A robot's 2 kg head tilts in this fork on top of the turning neck, and a child may push the head sideways with 30 N, 252 mm above the neck's flange. With the tilt axis as datum and the robot facing -x, the 44 mm flange lies 98 below it, with a 23.95 mm pilot, four M3 threads at x ±9, y ±15.6 and a 3 mm dowel at x 18; flanged bearings 16 across sit with their flanges at y ±90, the head's cheeks begin at y ±112.7, a gearmotor with a 7 mm boss and M3 threads 17 apart goes on the left, 40 below the axis, and a potentiometer with threads 30 apart on the right. Two 12 mm sleeves on the head, 37 from the axis and about 18° forward of upright at mid travel, must be stopped after 33°; 1,500 a year, indoors.

Sideways, 30 N at 252 mm is 7.6 N m at the flange. The bearings' flanges hold only against a push inward, so one leg takes the whole 30 N, 98 mm up (2.9 N m), and half of the other 4.6 N m: 5.25 N m comes from its side. Between the screw holes 49 mm of the 56 mm web is left. In 3 mm sheet that gives 71 MPa (5,250/74), a little over a third of the yield of 5052-H32.

So the fork is one U, laser cut and bent, 180 mm wide outside and 140 mm tall. Bending cannot hold two bearing seats in line, so they are reamed together in a jig afterwards, to 15.99 mm for a tight fit.

- The base has a 24.2 mm hole for the pilot. The dowel's hole is a short radial slot, so it sets the angle without fighting the pilot.
- A notch in the top of each leg stops the sleeves at both ends. It leans forward, so the bar between the sleeves leaves the base screws free from above.
- The motor and potentiometer screw straight to the legs.

The part in build123d (millimetres):

```python
"""Yoke."""

import math
from build123d import *

CLEAR = {2.9: 3.4, 3: 3.4, 3.5: 4, 4: 4.5, 6: 6.6}
PLATE = 3
MODULE = 1
GEAR_TEETH = 60
PINION_TEETH = 20
CENTRES = MODULE * (GEAR_TEETH + PINION_TEETH) / 2
SMALL_MOTOR_PITCH = 17  # 25 mm gearmotor: two M3 holes
NECK_PILOT_D = 23.95
NECK_PCD = 36
YOKE_PIN_D = 3
YOKE_Z, YOKE_Y, YOKE_W, YOKE_TOP, TILT_SEAT_D = -98, 90, 56, 42, 15.99
TILT_STOPS = (-1, 32)
BUFFER_R = 37
BUFFER_D = 12
BUFFER_LEAN = 18
TILT_POT_PITCH = 30


def polar(r, angle):
    return r * math.cos(math.radians(angle)), r * math.sin(math.radians(angle))


def ring(r, angles):
    return [polar(r, a) for a in angles]


def channel(width, depth, t):
    """The section of a U bent at a radius of one thickness: its back on the x axis, its legs toward +y."""
    with BuildSketch(mode=Mode.PRIVATE) as section:
        RectangleRounded(width, depth + 3 * t, 2 * t, align=(Align.CENTER, Align.MIN))
        with Locations((0, t)):
            RectangleRounded(width - 2 * t, depth + 3 * t, t, align=(Align.CENTER, Align.MIN), mode=Mode.SUBTRACT)
        Rectangle(width, depth, align=(Align.CENTER, Align.MIN), mode=Mode.INTERSECT)
    return section.sketch


NECK_SCREWS, YOKE_PIN = ring(NECK_PCD / 2, (60, 120, 240, 300)), (NECK_PCD / 2, 0)
TILT_MOTOR_SCREWS = [(s * SMALL_MOTOR_PITCH / 2, -CENTRES) for s in (-1, 1)]
TILT_POT_SCREWS = [(s * TILT_POT_PITCH / 2, 0) for s in (-1, 1)]

notch = (TILT_STOPS[1] - TILT_STOPS[0]) / 2 + math.degrees(math.asin(BUFFER_D / 2 / BUFFER_R))
with BuildPart() as yoke:
    with BuildSketch(Plane.YZ.shift_origin((0, 0, YOKE_Z))):
        add(channel(2 * YOKE_Y, YOKE_TOP - YOKE_Z, PLATE))
    extrude(amount=YOKE_W / 2, both=True)
    fillet(yoke.edges().filter_by(Axis.Y).group_by(Axis.Z)[-1], 4)
    with BuildSketch(Plane.XY.offset(YOKE_Z)):
        Circle((NECK_PILOT_D + 0.25) / 2)
        with Locations(NECK_SCREWS):
            Circle(CLEAR[3] / 2)
        with Locations(YOKE_PIN):
            SlotCenterToCenter(1, YOKE_PIN_D + 0.2)
    extrude(amount=PLATE, mode=Mode.SUBTRACT)
    with BuildSketch(Plane.XZ):
        Circle(TILT_SEAT_D / 2)  # tight seats of the F688 bearings
        Polygon(*[polar(r, 90 + BUFFER_LEAN + s * notch) for r, s in ((BUFFER_R - 5, -1), (60, -1), (60, 1), (BUFFER_R - 5, 1))], align=None)  # the tilt's stops
    extrude(amount=YOKE_Y, both=True, mode=Mode.SUBTRACT)
    with BuildSketch(Plane.XZ):
        with Locations((0, -CENTRES)):
            Circle(7.2 / 2)
        with Locations(TILT_MOTOR_SCREWS):
            Circle(CLEAR[3] / 2)
    extrude(amount=YOKE_Y, mode=Mode.SUBTRACT)
    with BuildSketch(Plane.XZ):
        with Locations(TILT_POT_SCREWS):
            Circle(CLEAR[3] / 2)
    extrude(amount=-YOKE_Y, mode=Mode.SUBTRACT)

result = yoke.part
```
